Four hip brackets, a motor cover and a cable clip all need a roof to hold on to, on top of a walking robot's leg unit. One plate must suit left and right units.

From the middle of the unit, x along and y across, in mm:
- Two blocks below, with M4 threads at (±59, ±13).
- Brackets below, feet 36 × 10, at (76, ±36.15) and (−76, ±50.15). Each has M3 threads 13 mm either side along x, and a central M4 set screw tightened from above.
- Motor axis at (34, 0); its 40 × 36 flange lifts out upward. A 2 mm lead comes up at (46, 27) or (46, −27).
- Cover: M3 screws from above, 52 mm from the motor axis at 180° and ±72°.
- Cable clip: M3 screw from above at (0.2, 40.5) or (0.2, −40.5).
- One leg at a time carries up to 61 N.
- Low mass matters. 8 a year.

This is a flat plate with many holes, high up on the robot, so weight counts. In 3 mm phenolic laminate it weighs about 80 g; aluminium of the same size would weigh about 160 g. It is drilled and routed from sheet in one set-up, taped to the spoil board.

The brackets set the size. Their feet reach x = 94 and y = 55, so the plate is 190 × 116 mm.

The opening is 41 × 62 mm around the motor axis. Its width lets the 40 mm flange out with 0.5 mm a side. Its length reaches y = ±31, so the lead at 27 mm comes up through it on either hand.

Laminate holds small threads poorly. The cover and clip positions are therefore 4.2 mm holes for knurled M3 nuts, set from below. The bracket and block screws pass through into metal. A 4.5 mm hole over each bracket lets a key reach its set screw. Both clip positions are drilled, so one plate serves both hands.

The model, in FreeCAD:

```python
"""Top plate."""

import math
import FreeCAD as App
import Part
from FreeCAD import Vector

HIP = (76, 69)  # along and up from the middle of the unit
LINK_T, LEG_STEP = 4, 14  # sheet of the legs, and how much further out across the unit the legs at -X stand than those at +X
BUSH_FLANGE = (15, 1)
PIVOT_PLAY = 0.15
LAYER = LINK_T + BUSH_FLANGE[1] + PIVOT_PLAY
PIN_COLLAR = (13, 1)
CRANK_Z = 27
CRANK_T = 8
LEG_Z = CRANK_Z + CRANK_T + PIN_COLLAR[1] + LAYER - LINK_T
MODULE = 1.25
TEETH = 40
WORM_D = 18
WHEEL_D = MODULE * TEETH
CENTRES = (WHEEL_D + WORM_D) / 2
PAD_HALF = 20
TOP_T = 3
TOP_L = 190
TOP_W = 116
TOP_OPENING = (2 * PAD_HALF + 1, 62, 3.5)  # the motor lifts out with its flange, and the index lead comes up
BLOCK_X = 59
BLOCK_TOP_Z = 13
BRACKET_T = 10
BRACKET_SCREW = 13
COVER_EAR_AT = 52
COVER_EARS = (180, 72, -72)
CLIP_ARM = 9
CLIP_Z = 52
HARNESS_TURN = 30  # the cable leaves the motor cover so many degrees from straight across, toward -X
CLEAR = {3: 3.4, 4: 4.5, 5: 5.5}
CLINCH_D = 4.2  # for the knurled M3 nuts


def polar(r, angle, about=(0, 0)):
    return (about[0] + r * math.cos(math.radians(angle)), about[1] + r * math.sin(math.radians(angle)))


def corners(x, y):
    return [(-x, -y), (x, -y), (x, y), (-x, y)]


HIPS = [(way * HIP[0], HIP[1]) for way in (-1, 1)]
COVER_SCREWS = [polar(COVER_EAR_AT, a) for a in COVER_EARS]


def bracket_z(x):
    """The middle of the brackets at the hip at x."""
    return LEG_Z + LINK_T + (x < 0) * LEG_STEP - BRACKET_T / 2


TOP_BLOCK_SCREWS = corners(BLOCK_X, BLOCK_TOP_Z)
TOP_BRACKETS = [(x, way * bracket_z(x)) for x, _ in HIPS for way in (-1, 1)]
TOP_BRACKET_SCREWS = [(x + along, y) for x, y in TOP_BRACKETS for along in (-BRACKET_SCREW, BRACKET_SCREW)]
TOP_COVER_NUTS = [(CENTRES + x, y) for x, y in COVER_SCREWS]
TOP_CLIP_NUTS = {way: polar(CLIP_ARM, 180 - way * HARNESS_TURN, polar(CLIP_Z, -way * (90 + HARNESS_TURN), (CENTRES, 0))) for way in (-1, 1)}


def rounded_box(length, width, radius, height, x=0, z=0):
    """A box with rounded upright edges, its middle at x and its bottom at z."""
    box = Part.makeBox(length, width, height, Vector(x - length / 2, -width / 2, z))
    return box.makeFillet(radius, [e for e in box.Edges if e.BoundBox.ZLength > height / 2])


def holes(diameter, places):
    return [Part.makeCylinder(diameter / 2, TOP_T + 2, Vector(x, y, -1)) for x, y in places]


plate = rounded_box(TOP_L, TOP_W, 4, TOP_T)
plate = plate.cut(rounded_box(*TOP_OPENING, TOP_T + 2, CENTRES, -1))
plate = plate.cut(
    holes(CLEAR[4], TOP_BLOCK_SCREWS + TOP_BRACKETS)
    + holes(CLEAR[3], TOP_BRACKET_SCREWS)
    + holes(CLINCH_D, TOP_COVER_NUTS + list(TOP_CLIP_NUTS.values()))
)

result = plate
Part.show(result)
```
